Lower end of a hydraulic knee damper, one per leg, 3,000 a year. It closes the dry end of the cylinder and hangs the damper on a cross pin.

Heights are from the pin's axis.
- Pin: 12 mm, in two PTFE-lined bushes, 14 mm outside and 10 mm long; side faces 24.3 mm apart. These are the ends of two round bearers, 18 mm in diameter, which stand out from bosses 36 mm apart. The damper rocks by 7°.
- Cylinder: 33 mm outside, end face at 13, bore 27 mm up to 22; above that it narrows to 26 mm, where the piston runs. Four countersunk holes for M3 x 8 screws at 17, spaced 90°, each 45° from the pin's line as seen along the cylinder.
- Wave spring: 22 x 18 mm, seated at 21; it pushes with up to about 190 N.
- The spring carries a floating piston, whose underside rests at 39.5. It must be stopped between 29 and 31.5.
- For filling, an M3 screw from below must reach that piston. Air in the spring's room must escape.
- Loads: 7.4 kN push, 1.5 kN pull. The eye must keep its angle to the cylinder.

The push is five times the pull, so the push goes through a shoulder and the pull through screws. A 33 mm flange, 3 mm thick, meets the cylinder's end: 7.4 kN on the 195 mm² left between the chamfers is 38 MPa. A 26.95 mm spigot enters the bore, and four M3 cross screws hold it. They share 1.5 kN and the spring's push, about 420 N each, and also fix the eye's angle, which a screwed-in cap would leave to chance.

The eye is 24 mm wide, with 0.15 mm free on each side, and has a 10 mm outer radius: 3 mm of metal round the bushes. These see 7.4 kN / (12 x 20) = 31 MPa.

Above the spring's seat a 17.5 mm nose centres the spring and ends at 30.5, where it stops the piston. A 3.4 mm hole along the axis passes the filling screw and then vents the room.

7075-T6 bar is turned, and the eye's sides are milled. No oil reaches this end, so there is no seal.

The part in CadQuery (millimetres):

```python
"""End cap."""

import math
import cadquery as cq

EDGE = 0.4  # lead-in on turned edges
PIVOT_BUSH_OD = 14
PIVOT_EYE_R = 10
PIVOT_EYE_X = 12
SEAL_BORE = 27
BODY_D = 33
BODY_BOTTOM = 13
CAP_SCREW_Z = 17
CAP_SCREW_HOLE = (2.5, 8.5, 3, 7)
HOLD_BACK_WAY = 3.4
WAVE_SEAT, WAVE_OD, CAP_TOP = 21, 22, 30.5  # 9 mm of travel hold 4.8 ml: 2 for the rod, and 2.8 for 41 ml of oil that warm by 100 K
POINT = 0.5 / math.tan(math.radians(59))  # length of a drill's point, in diameters


def drilled(start, z, d, depth, thread, tapped):
    """A drilled hole along x, from x = start towards the middle, with the drill's point; a thread is drawn at its major diameter."""
    return (
        cq.Workplane("XZ", origin=(start, 0, z))
        .polyline([
            (0, 0),
            (0, thread / 2),
            (-tapped, thread / 2),
            (-tapped, d / 2),
            (-depth, d / 2),
            (-depth - POINT * d, 0),
        ])
        .close()
        .revolve(360, (0, 0), (1, 0))
    )


CAP_FLANGE_Z = BODY_BOTTOM - 3
CAP_EDGE = 0.5
SPIGOT_R = (SEAL_BORE - 0.05) / 2
NOSE_R = (WAVE_OD - 4.5) / 2
END_CAP = [
    (0, CAP_FLANGE_Z),
    (BODY_D / 2, CAP_FLANGE_Z),
    (BODY_D / 2, BODY_BOTTOM - CAP_EDGE),
    (BODY_D / 2 - CAP_EDGE, BODY_BOTTOM),
    (SPIGOT_R, BODY_BOTTOM),
    (SPIGOT_R, WAVE_SEAT - CAP_EDGE),
    (SPIGOT_R - CAP_EDGE, WAVE_SEAT),
    (NOSE_R, WAVE_SEAT),
    (NOSE_R, CAP_TOP - CAP_EDGE),
    (NOSE_R - CAP_EDGE, CAP_TOP),
    (0, CAP_TOP),
]

eye = (
    cq.Workplane("YZ")
    .moveTo(-PIVOT_EYE_R, CAP_FLANGE_Z)
    .lineTo(-PIVOT_EYE_R, 0)
    .threePointArc((0, -PIVOT_EYE_R), (PIVOT_EYE_R, 0))
    .lineTo(PIVOT_EYE_R, CAP_FLANGE_Z)
    .close()
    .extrude(PIVOT_EYE_X, both=True)
    .cut(cq.Workplane("YZ").circle(PIVOT_BUSH_OD / 2).extrude(2 * PIVOT_EYE_X, both=True))
    .edges("%CIRCLE")
    .edges(cq.selectors.RadiusNthSelector(0))
    .chamfer(EDGE)
)

cap = (
    cq.Workplane("XZ")
    .polyline(END_CAP)
    .close()
    .revolve(360, (0, 0), (0, 1))
    .union(eye)
    .cut(cq.Workplane("XY").circle(HOLD_BACK_WAY / 2).extrude(CAP_TOP + 1, both=True))
)

cap_hole = drilled(SEAL_BORE / 2, CAP_SCREW_Z, *CAP_SCREW_HOLE)
for k in range(4):
    cap = cap.cut(cap_hole.rotate((0, 0, 0), (0, 0, 1), 45 + 90 * k))

result = cap
```
